- Two of these locate a plastic panel on a laser cutting fixture. One enters a round 24 mm hole, the other a slot 24 mm wide.
- Datum: the top of a 5 mm steel ledge with a reamed 9.98 mm hole. The pin is fixed there for good.
- The panel is 3 mm thick and rests on other supports, with its underside 4 mm above the datum.
- Position error from play: 0.05 mm at most.
- An operator drops panels on by hand all day, often slightly askew.
- The cutting head passes close above, so stay within 2 mm of the panel's top.
- 60 a year.

The panel sets the diameter: 23.95 mm in a 24 mm hole gives the 0.05 mm allowed. Panel edges rub on it all day, so the pin is turned from C45 and blackened.

The locating land ends 6 mm above the ledge. The panel lies between 4 and 7 mm, so it bears on 2 mm of the land and comes free after a short lift. Above that, a cone narrows by 3 mm in diameter over 2.5 mm and catches a panel put down up to 1.5 mm off. The top is at 8.5 mm, 1.5 mm above the panel.

The 10.02 mm shank presses into the 9.98 mm hole with 0.04 mm of interference. It is 10 mm long and passes right through the ledge. The shoulder above it sets the height.

CAD program (CadQuery, mm):

```python
"""Locating pin."""

import cadquery as cq

DOWEL_FIT = 0.02
BREAK = 0.5
FIXTURE_T = 5
LOW_SEAT = 268
PANEL_T = 3
PANEL_HOLE = 24
PIN_PLAY = 0.05
PIN_SHANK = 10
LEDGE_TOP = LOW_SEAT - 4

d, land = PANEL_HOLE - PIN_PLAY, LOW_SEAT - LEDGE_TOP + PANEL_T - 1
shank = PIN_SHANK + DOWEL_FIT

result = (
    cq.Workplane("XZ")
    .polyline([
        (0, -2 * FIXTURE_T),
        (shank / 2 - BREAK, -2 * FIXTURE_T),
        (shank / 2, -2 * FIXTURE_T + BREAK),
        (shank / 2, 0),
        (d / 2 - BREAK, 0),
        (d / 2, BREAK),
        (d / 2, land),
        ((d - 3) / 2, land + 2.5),
        (0, land + 2.5),
    ])
    .close()
    .revolve(360, (0, 0, 0), (0, 1, 0))
)
```
